Eight spacers hold a plastic deck above the chassis plate of a robot's head. Two of them also carry a bracket that stands on the deck. With 10 robots a year that makes 80.

The plate's top and the deck's underside are 35.5 mm apart. From below, an M4 countersunk screw reaches 6 mm past the plate. From above, an M4 screw reaches 7.5 mm past the deck. Deck and bracket come off for service while the spacers stay on the plate.

In the worst case a 150 N sideways push on the head goes through a single spacer at deck height. Cables run between them, so stay within 16 mm across. It is dry inside the shell.

A push at the top tries to rock the spacer on its foot, so the foot's width matters more than the strength of the shank. 150 N at 35.5 mm is 5.3 N m. On a 12 mm round with chamfered ends, the screw in the middle has 5.5 mm of lever and must hold 5,300 / 5.5, or about 960 N. A tightened M4 does that. The bending stress at the chamfered foot is about 41 MPa, which is low for 6061.

So the piece is a 12 mm aluminium bar, faced to 35.5 mm on the lathe and tapped M4 from both ends. The threads are separate, 11 mm deep each, with solid metal between. The upper screw can be undone without touching the lower one, and neither can bottom on the other. Both ends are alike, so it can't be fitted upside down. A 0.5 mm chamfer keeps burrs off the seats.

CAD program (CadQuery, mm):

```python
"""Deck pillar."""

import cadquery as cq

MGN12 = dict(top=13)
SHELL = 2.5
SLED_Z = -67
SLED_T = 10
PLATE_T = 6
PLATE_Z = SLED_Z + SLED_T + MGN12["top"]
PLATE_TOP = PLATE_Z + PLATE_T

d = 12
length = -SHELL - PLATE_TOP
m = 4
depth = 11

result = (
    cq.Workplane("XY")
    .circle(d / 2)
    .extrude(length)
    .faces("<Z or >Z")
    .edges()
    .chamfer(0.5)
    .faces("<Z")
    .workplane()
    .hole(m, depth)
    .faces(">Z")
    .workplane()
    .hole(m, depth)
)
```
